With the cubicle door shut, only the raised centre of the breaker's cover can be seen. A label there must show the rated current, "250 A", to somebody standing in front.

Take the centre of the handle's window as datum. The window is 23.5 mm wide. To its right the moulded BMC face is flat from 11.8 to 41.8 mm across, and from 17.2 mm below the datum to 16.6 mm above. Beyond that it bends away. The operator's fingers pass close to the window's edge whenever the handle is moved.

Indoor use, air up to 40 °C, wiped clean now and then. The label must last as long as the breaker. We build 30,000 breakers a year, with one label each.

The text is short, so the label can be small: 19.4 × 10.4 mm takes "250 A" in 4 mm figures with a margin all round. Centred 28 mm from the window's middle, it leaves 6.5 mm to the window's edge, where fingers pass, and 4 mm to the outer edge. It lies wholly on the flat, since film that is stretched over a bend lifts in time.

I chose self-adhesive polyester film, which stands wiping and warmth better than paper. At 0.1 mm thick it offers almost no edge to catch. The corners have a 0.5 mm radius, because a sharp corner is the first place to peel. The shape is die-cut from printed film.

The part in CadQuery (millimetres):

```python
"""Front label.

The origin is the middle of the label's back, 28 mm to the right of the
window's centre and 1.5 mm above it; x points right, y up and z to the reader.
"""

import cadquery as cq

thickness = 0.1

result = (
    cq.Workplane("XY")
    .rect(19.4, 10.4)
    .extrude(thickness)
    .edges("|Z")
    .fillet(0.5)
)
```
